The flight electronics of a crop-spraying drone sit on a floor at the nose, and need a removable hood against spray and rinse water. Heights are from the hood's rim; x is sideways, y negative forward from the rotor centre.

The floor's foam edge follows (70, -286), (122, -276), (228, -194), (176, -138) and (176, -95), mirrored, with 12 mm corner radii, to within 1 mm. At y -93 a foam-edged wall rises to about 106 mm in the middle and falls to about 75 mm at x ±171. Behind the hood stands a tank that is lifted out upward, its front at y -76. The hood must press on both foams. Electronics stand up to 66 mm high.

Two 40 mm square arm tubes leave through the sides at about (±195, -216), 43° forward of sideways, their tops 44 mm up. They carry 2 mm foam tape. M3 threads wait behind the hood at x ±49 on the front, 21 mm up, and at y -109 on each side, 24 mm up.

Sun, dust, pesticide mist. 400 a year.

A shell about 445 mm wide, at 400 a year, suits vacuum forming: one simple tool, thin ABS and no mould for a large injection press. Bare ABS turns brittle in the sun, so the sheet must carry a co-extruded ASA layer, and that layer faces out. The walls are 1.7 mm and lean in 3° so that the hood leaves its tool. Plan corners are rounded 12 mm, as the floor's are, and the upper edges 5 mm, which keeps the sheet from thinning sharply there.

The outline follows the floor, so the wall bends the foam edge aside all round. The crown rises from the front to 107 mm near the rear wall and meets that foam the same way; the electronics keep ample room under it.

Each arm tube gets a notch 43 mm wide that ends 45.5 mm above the rim. That leaves 1.5 mm beside and above the tube, so the 2 mm tape is squeezed by 0.5 mm. Notches and four 3.4 mm screw holes are cut after forming. The front carries a panel raised by 1.5 mm.

CAD program (build123d, mm):

```python
"""Nose cover."""

import functools
import math
from collections import namedtuple
from build123d import *

ARM_Z, ROTOR_AT = 390, 500  # height of the arms above the ground, as COVER_Z is the rim's; x and y of each rotor
FRONT_SWEEP, REAR_SWEEP = 43, 33  # the arms' angles from the cross axis
FRONT_REACH, REAR_REACH = 352, 392  # root tube's end to rotor axis
CLEAR = {3: 3.4, 4: 4.5, 5: 5.5}  # ISO 273 medium
RAIL_H = 40
RAIL_TOP = ARM_Z + RAIL_H / 2
ROOT_W = 40
COVER_Z, COVER_WALL, COVER_DRAFT, COVER_ROUND, COVER_CORNER, NOTCH_GAP = 366, 1.7, 3, 5, 12, 1.5
NOSE_PLAN, NOSE_BACK = [(70, -286), (122, -276), (228, -194), (176, -138), (176, -40)], -79
NOSE_ROWS = {-300: (66, 124), -210: (95, 110), -120: (107, 96), -30: (103, 84)}  # at y: height of the crown, x of the crease
NOSE_CROWN_R, NOSE_FACET, NOSE_CREASE_R = 1000, 19, 40
NOSE_PANEL = (62, 57, 59, -1.5, 2)  # half width, height at the sides and in the middle, depth, run of its edges over that
NOSE_SCREWS, NOSE_SIDE_SCREW = (49, 21), (-109, 24)
TAIL_PLAN = [(180, 140), (174, 260), (130, 326)]
TAIL_PANEL = (106, 49, 63, 8, 1)
TAIL_SCREWS = (53, 30)
TAIL_SIDE_SCREW = (205, 24)
TAB_W = 18
CUT = Mode.SUBTRACT


def tan(degrees):
    return math.tan(math.radians(degrees))


def both_sides(half):
    return [*half, *[(-x, y) for x, y in reversed(half) if x]]


def upright(point, way):
    """A place whose z axis points that level way, with y pointing up."""
    return Location(Plane(point, x_dir=Vector(0, 0, 1).cross(Vector(way)), z_dir=way))


Arm = namedtuple("Arm", "name x y heading reach side spin blades")
ARMS = [Arm("front left", ROTOR_AT, -ROTOR_AT, -FRONT_SWEEP, FRONT_REACH, 1, -1, 24), Arm("front right", -ROTOR_AT, -ROTOR_AT, 180 + FRONT_SWEEP, FRONT_REACH, -1, 1, -25),
        Arm("rear left", ROTOR_AT, ROTOR_AT, REAR_SWEEP, REAR_REACH, -1, 1, -24), Arm("rear right", -ROTOR_AT, ROTOR_AT, 180 - REAR_SWEEP, REAR_REACH, 1, -1, 35)]
PODS = [Location((a.x, a.y, ARM_Z), (0, 0, a.heading)) for a in ARMS]
ROOTS = [pod * Pos(-a.reach, 0, 0) for pod, a in zip(PODS, ARMS)]
Tab = namedtuple("Tab", "at way width screws")
NOSE_TABS = [Tab((s * NOSE_SCREWS[0], NOSE_PLAN[0][1] + NOSE_PANEL[3]), -90, TAB_W, [(0, NOSE_SCREWS[1])]) for s in (-1, 1)]
NOSE_TABS += [Tab((s * NOSE_PLAN[-1][0], NOSE_SIDE_SCREW[0]), 90 - 90 * s, TAB_W, [(0, NOSE_SIDE_SCREW[1])]) for s in (-1, 1)]
TAIL_TABS = [Tab((0, TAIL_PLAN[-1][1] - TAIL_PANEL[3]), 90, 2 * TAIL_SCREWS[0] + TAB_W, [(s * TAIL_SCREWS[0], TAIL_SCREWS[1]) for s in (-1, 1)])]
TAIL_TAPER = (TAIL_PLAN[0][0] - TAIL_PLAN[1][0]) / (TAIL_PLAN[1][1] - TAIL_PLAN[0][1])
TAIL_SIDE_X = TAIL_PLAN[1][0] + TAIL_TAPER * (TAIL_PLAN[1][1] - TAIL_SIDE_SCREW[0])
TAIL_TABS += [Tab((s * TAIL_SIDE_X, TAIL_SIDE_SCREW[0]), 90 - s * (90 - math.degrees(math.atan(TAIL_TAPER))), TAB_W, [(0, TAIL_SIDE_SCREW[1])]) for s in (-1, 1)]


def on_cover(tab, along, up):
    """A place on a cover's outer face, in the product; z points out."""
    return Pos(*tab.at, COVER_Z) * Rot(0, 0, tab.way) * Pos(-up * tan(COVER_DRAFT), along, up) * Rot(0, 90 - COVER_DRAFT, 0)


NOSE_FIXINGS, TAIL_FIXINGS = ([on_cover(t, *s) for t in tabs for s in t.screws] for tabs in (NOSE_TABS, TAIL_TABS))


def cover_walls(outline, inset):
    below = 10
    with BuildPart() as p:
        with BuildSketch(Plane.XY.offset(-below)) as rim:
            Polygon(*both_sides(outline), align=None)
            fillet(rim.vertices(), COVER_CORNER)
            offset(amount=below * tan(COVER_DRAFT) - inset)
        extrude(amount=below + 115, taper=COVER_DRAFT)
    return p.part


def top_edges(body):
    """Where a cover's crown meets its walls."""
    edges = [e for f in body.faces() if f.normal_at().Z > 0.5 for e in f.edges()]
    return [e for e in edges if edges.count(e) == 1]


def panel(size, y, inset):
    """The panel in a cover's end wall, with sloping edges and an arched head; raised if its depth is negative."""
    half, side, middle, deep, slope = size
    way, sunk = math.copysign(1, y), math.copysign(1, deep)
    wall = Plane((0, y, 0), x_dir=(-way, 0, 0), z_dir=(0, way, tan(COVER_DRAFT)))
    with BuildPart() as p:
        for level in (-deep, sunk):
            grow = sunk * (level * slope + inset * (math.hypot(1, slope) - slope))
            with BuildSketch(wall.offset(level - inset)):
                with BuildLine():
                    ThreePointArc((half + grow, side + grow), (0, middle + grow), (-half - grow, side + grow))
                    Polyline((-half - grow, side + grow), (-half - grow, -20), (half + grow, -20), (half + grow, side + grow))
                make_face()
        loft(ruled=True)
    return p.part


def nose_row(top, crease, inset):
    edge, wide = top - crease ** 2 / (2 * NOSE_CROWN_R), 250
    with BuildSketch() as row:
        with BuildLine():
            ThreePointArc((-crease, edge), (0, top), (crease, edge))
            Polyline(*both_sides([(crease, edge), (wide, edge - (wide - crease) * tan(NOSE_FACET)), (wide, -30)]))
        make_face()
        fillet(row.vertices().group_by(Axis.Y)[-1], NOSE_CREASE_R)
        if inset:
            offset(amount=-inset)
    return row.sketch


@functools.cache
def nose_body(inset):
    with BuildPart() as crown:
        for y, row in NOSE_ROWS.items():
            with BuildSketch(Plane.XZ.offset(-y)):
                add(nose_row(*row, inset))
        loft()
    with BuildPart() as p:
        add(cover_walls(NOSE_PLAN, inset))
        add(crown.part, mode=Mode.INTERSECT)
        fillet(top_edges(p.part), COVER_ROUND - inset)
        add(panel(NOSE_PANEL, NOSE_PLAN[0][1], inset))
    return p.part


NOTCH_W, NOTCH_H, NOTCH_R = ROOT_W + 2 * NOTCH_GAP, RAIL_TOP + NOTCH_GAP - COVER_Z, 3
NOTCH_XS = {"nose": (-73, -57), "tail": (-21, -9)}  # where the walls cross the root tubes
body = nose_body
end = NOSE_BACK
keep = Keep.TOP
roots = ROOTS[:2]
notch = NOTCH_XS["nose"]
holes = [(at, CLEAR[3]) for at in NOSE_FIXINGS]

with BuildPart() as p:
    add(body(0))
    add(body(COVER_WALL), mode=CUT)
    split(bisect_by=Plane.XY)
    split(bisect_by=Plane.XZ.offset(-end), keep=keep)
    with BuildSketch(*[Plane(Pos(0, 0, -ARM_Z) * root * upright((notch[0], 0, 0), (1, 0, 0))) for root in roots]):
        RectangleRounded(NOTCH_W, 2 * NOTCH_H, NOTCH_R)
    extrude(amount=notch[1] - notch[0], mode=CUT)
    for place, d in holes:
        with Locations(Pos(0, 0, -COVER_Z) * place):
            Cylinder(d / 2, 4 * COVER_WALL, mode=CUT)

result = p.part
```
